This is the lower half of a walking robot's foot, between a force sensor and a rubber half-ball. The sensor is a self-adhesive film disc, 18.3 mm across and 0.5 mm thick, with a tail 7.6 mm wide that leaves to one side; a 12 mm boss on the upper half presses on its middle. Four shoulder screws come down from the upper half on a 16.2 mm square about the foot's centre, with #1-72 threads 1.98 mm long, and are drawn tight. The rubber foot, 25 mm across with a #4-40 insert on the centre line, goes underneath. A foot bears about 20 N. Indoors; six a year.

The film needs a flat, even seat, and the screw for the rubber foot has to pass right under it. I sink a round seat 0.5 mm deep, so the film lies flush, with a channel for its tail to one edge. The screw is a flat head in an 82° countersink, 0.12 mm below the seat, so it can't print through to the film.

That sets the thickness. Of 3.18 mm, the seat takes 0.5 and the countersink 1.6, and about 1 mm stays under the head. The shoulder screws' threads also fit within it.

The plate is 20.6 mm square, which leaves 1.3 mm of metal outside the four threads; between thread and sensor seat there are 1.2 mm. It is milled from 6061 plate: the seat and channel are shallow pockets, and aluminium takes the small threads well.

The model, in build123d:

```python
"""Foot plate."""

from math import radians, tan
from typing import NamedTuple
from build123d import *

class Thread(NamedTuple):
    name: str
    d: float
    pitch: float
    core: float  # tap drill
    clear: float  # clearance drill
    head_d: float  # button head
    head_h: float
    key: float
    sunk_d: float  # flat head
    nut_af: float
    nut_h: float


NO1 = Thread("#1-72", 1.85, 0.353, 1.5, 1.95, 3.5, 1.0, 1.27, 3.7, 4.0, 1.2)
NO4 = Thread("#4-40", 2.84, 0.635, 2.25, 3.1, 5.4, 1.5, 1.59, 5.7, 6.35, 2.4)
SUNK_ANGLE = 82
SUNK_UNDER = 0.12
THIN_T = 3.18
FOOT_W = 20.6
FOOT_SCREWS = [(i * 8.1, j * 8.1) for i in (-1, 1) for j in (-1, 1)]
SENSOR_D = 18.3
SENSOR_T = 0.5
TAIL_W = 7.6
SENSOR_PLAY = 0.3
BELOW = (Align.CENTER, Align.CENTER, Align.MAX)


def level(z):
    return Plane.XY.offset(z)


def drill(plane, points, d, depth):
    """Holes that go into the plane."""
    with Locations(*[plane.location * Pos(*p) for p in points]):
        Cylinder(d / 2, depth, align=BELOW, mode=Mode.SUBTRACT)


def countersink(plane, points, thread, angle=SUNK_ANGLE):
    slope = tan(radians(angle / 2))
    with Locations(*[plane.location * Pos(*p) for p in points]):
        Cone(0, thread.sunk_d / 2 + SUNK_UNDER * slope, thread.sunk_d / 2 / slope + SUNK_UNDER, align=BELOW, mode=Mode.SUBTRACT)


def along(*values):
    return [(v, 0) for v in values]


with BuildPart() as plate:
    Box(FOOT_W, FOOT_W, THIN_T, align=BELOW)
    with BuildSketch():
        Circle((SENSOR_D + SENSOR_PLAY) / 2)
        Rectangle(FOOT_W, TAIL_W + SENSOR_PLAY, align=(Align.MIN, Align.CENTER))
    extrude(amount=-SENSOR_T, mode=Mode.SUBTRACT)
    drill(level(0), FOOT_SCREWS, NO1.d, THIN_T)
    drill(level(0), along(0), NO4.clear, THIN_T)
    countersink(level(-SENSOR_T), along(0), NO4)

result = plate.part
```
